The lower skin of a 600 mm floor panel works in tension and keeps the panel on its supports in an earthquake. Datum: centre of the panel's underside, z up.

- Holds a board 591.5 mm square and 25 mm thick.
- Must clasp a steel lid that is 596.6 mm wide at z = 25 mm, and touch it metal to metal.
- Edge strips lie on its sides. Their inner faces are 299.3 mm from the centre at z = 28.1 mm and lean inward by 4 degrees toward the underside.
- Studs enter at (±274, ±274): 10 mm head with its shoulder at z = 10.6 mm, 6.7 mm neck, 1 mm of side play. The board's holes are 18 mm wide up to z = 4.8 mm.
- A straight lift must free the studs; a sideways shove during the lift must catch them.
- Panel load 3.5 kN at any point, span 548 mm.
- 100,000 a year.

I fold one sheet into a tray, so the same steel is tension skin, edge stiffener and catch. It is 0.8 mm galvanised DX51D, pierced and bent from coil, with inside radii of one thickness.

Under 3.5 kN with half the width working, the skin carries about 3500 × 548 / 4 / (25.8 × 0.8 × 300) = 77 MPa on average. Local stress will be higher; I estimate 160 MPa.

The walls are 25 mm long and lean out by 4 degrees, to match the strips. In production they are folded 1 degree further in, so they spring against the lid. Their ends follow the slope and close the corners.

Each stud passes an 18 mm square window. Four flaps, 6 mm wide, rise from its edges at 55 degrees, with tips 11 mm apart. They clear the 10 mm head by 0.5 mm on a straight lift. Shoved 1 mm aside after about 7 mm of rise, one flap hooks up to 0.5 mm under the shoulder.

The model, in FreeCAD:

```python
"""Bottom sheet. Tray whose walls clasp the lid and stiffen the panel's edges. Four flaps rise into each socket: a straight lift
frees the studs, but a quake that shoves the panel aside as it rises hooks a flap under each stud's head."""

import FreeCAD as App
import Part
from FreeCAD import Vector
from math import cos, radians, sin, tan

MODULE, JOINT = 600, 0.2                # EN 12825 floor grid, and the gap between neighbours
PANEL_W = MODULE - JOINT
COVER_T, CORE_T, SHEET_T = 1.5, 25, 0.8  # vinyl on a board that a steel tray and lid enclose
PANEL_T = COVER_T + CORE_T + 2 * SHEET_T
EDGE_T = 0.6
SIDE_SLOPE = 4                          # neighbours meet only along the top edge
WALL_L = 25
BEND_R = 0.8
SLOPE, BEND_OUT = radians(SIDE_SLOPE), BEND_R + SHEET_T
TRAY_W = PANEL_W - 2 * (EDGE_T + (PANEL_T - BEND_OUT) * tan(SLOPE) + BEND_OUT / cos(SLOPE))
STUD_AT = 26                            # from both joint lines
SOCKET_PITCH = MODULE - 2 * STUD_AT
FLAP_GAP, FLAP_W, FLAP_L, FLAP_ANGLE = 11, 6, 3, 55  # earthquake catch; the gap passes a stud that is 0.5 off centre
FLAP_ROOT = FLAP_GAP / 2 + BEND_OUT * sin(radians(FLAP_ANGLE)) + FLAP_L * cos(radians(FLAP_ANGLE))
WINDOW, WINDOW_R = 18, 0.5


def flange(angle, length, width, land=SHEET_T):
    """A strip of the steel skin that runs toward +x over the land, and bends up at x = 0."""
    a = radians(angle)
    y = -width / 2

    def on_bend(radius, turn):
        return Vector(radius * sin(turn), y, BEND_OUT - radius * cos(turn))

    outer_start, outer_end = Vector(0, y, 0), on_bend(BEND_OUT, a)
    inner_start, inner_end = Vector(0, y, SHEET_T), on_bend(BEND_R, a)
    outer_tip = outer_end + Vector(length * cos(a), 0, length * sin(a))
    inner_tip = outer_tip + Vector(-SHEET_T * sin(a), 0, SHEET_T * cos(a))
    land_bottom, land_top = Vector(-land, y, 0), Vector(-land, y, SHEET_T)

    profile = Part.Wire([
        Part.LineSegment(land_bottom, outer_start).toShape(),
        Part.Arc(outer_start, on_bend(BEND_OUT, a / 2), outer_end).toShape(),
        Part.LineSegment(outer_end, outer_tip).toShape(),
        Part.LineSegment(outer_tip, inner_tip).toShape(),
        Part.LineSegment(inner_tip, inner_end).toShape(),
        Part.Arc(inner_end, on_bend(BEND_R, a / 2), inner_start).toShape(),
        Part.LineSegment(inner_start, land_top).toShape(),
        Part.LineSegment(land_top, land_bottom).toShape(),
    ])
    return Part.Face(profile).extrude(Vector(0, width, 0))


flap = flange(FLAP_ANGLE, FLAP_L, FLAP_W, land=WINDOW / 2 - FLAP_ROOT).translated(Vector(-FLAP_ROOT, 0, 0))

# the ends follow the slope, to close the corners
foot = TRAY_W / 2 - BEND_OUT * tan(SLOPE)
head = TRAY_W / 2 + (PANEL_T - BEND_OUT) * tan(SLOPE)
ends = Part.Face(Part.makePolygon([
    Vector(-PANEL_T, -foot, 0),
    Vector(-PANEL_T, foot, 0),
    Vector(-PANEL_T, head, PANEL_T),
    Vector(-PANEL_T, -head, PANEL_T),
    Vector(-PANEL_T, -foot, 0),
])).extrude(Vector(2 * PANEL_T, 0, 0))
wall = flange(90 - SIDE_SLOPE, WALL_L, MODULE).common(ends).translated(Vector(TRAY_W / 2, 0, 0))

window = Part.makeBox(WINDOW, WINDOW, SHEET_T, Vector(-WINDOW / 2, -WINDOW / 2, 0))
window = window.makeFillet(WINDOW_R, [e for e in window.Edges if e.BoundBox.ZLength > SHEET_T / 2])

sockets = [
    Vector(x, y, 0)
    for x in (-SOCKET_PITCH / 2, SOCKET_PITCH / 2)
    for y in (-SOCKET_PITCH / 2, SOCKET_PITCH / 2)
]
tray = Part.makeBox(TRAY_W, TRAY_W, SHEET_T, Vector(-TRAY_W / 2, -TRAY_W / 2, 0))
for socket in sockets:
    tray = tray.cut(window.translated(socket))

flanges = []
for angle in (0, 90, 180, 270):
    turned_flap = flap.rotated(Vector(0, 0, 0), Vector(0, 0, 1), angle)
    for socket in sockets:
        flanges.append(turned_flap.translated(socket))
    flanges.append(wall.rotated(Vector(0, 0, 0), Vector(0, 0, 1), angle))

result = tray.multiFuse(flanges).removeSplitter()
Part.show(result)
```
